Stray light and a hot bulb both call for a cover over the 10 W lamp of this spectrophotometer. With the floor point midway between two M4 threads 114 mm apart as datum, the horizontal bulb, 9 mm thick, runs from 1.5 to 26.5 mm to the left, its axis 51 mm up, and its bracket reaches 30.5 mm to the right and 63 mm up. A lens plate 96 mm wide and 78 mm high stands 36 mm in front and should close that end; a fan 58 mm behind draws the heat away, with air that enters through six slots in the floor under the bulb; these must stay open. It comes off whenever the lamp is changed, and 3,000 are made each year.

The lens plate already closes the front and the fan needs an open rear, so the cover is only a hat-shaped tunnel. It is 1 mm steel, laser cut and bent four times, the feet first, then blackened so that it soaks up stray light.

Outside it measures 96 x 78 mm to match the plate, and at 70 mm long it starts 1 mm behind it. The rear end stays about 23 mm short of the fan. Inside, the bulb's end is about 20 mm from the side wall and its top about 21 mm from the roof, which leaves a passage for air.

Each foot has one 5 mm hole for its M4 screw. The half millimetre of room all round takes up bending error, and two screws are quickly undone for a new lamp.

The part in build123d (millimetres):

```python
"""Lamp cover."""

from build123d import *

THIN = 1
HOOD_W = 96
HOOD_L = 70
HOOD_Z = 92
BASE_Z = 14
HOOD_SCREWS = [Vector(s * (HOOD_W / 2 + 9), 0) for s in (-1, 1)]


def outline(*corners):
    """A face through corners (u, v) or (u, v, radius)."""
    with BuildSketch() as sketch:
        with BuildLine():
            Polyline([c[:2] for c in corners], close=True)
        make_face()
        for u, v, radius in (c for c in corners if len(c) == 3):
            fillet(sketch.vertices().sort_by_distance((u, v, 0))[0], radius)
    return sketch.sketch


def prism(plane, width, *corners):
    """An outline on a plane, drawn out evenly to both sides."""
    with BuildPart() as part:
        with BuildSketch(plane):
            add(outline(*corners))
        extrude(amount=width / 2, both=True)
    return part.part


half, top = HOOD_W / 2, HOOD_Z - BASE_Z
side = [(half, top, 2 * THIN), (half, THIN, THIN), (half + 16, THIN), (half + 16, 0), (half - THIN, 0, 2 * THIN), (half - THIN, top - THIN, THIN)]
with BuildPart() as part:
    add(prism(Plane.XZ, HOOD_L, *side, *[(-u, *rest) for u, *rest in side[::-1]]))
    with Locations(HOOD_SCREWS):
        Hole(2.5)

result = part.part
```
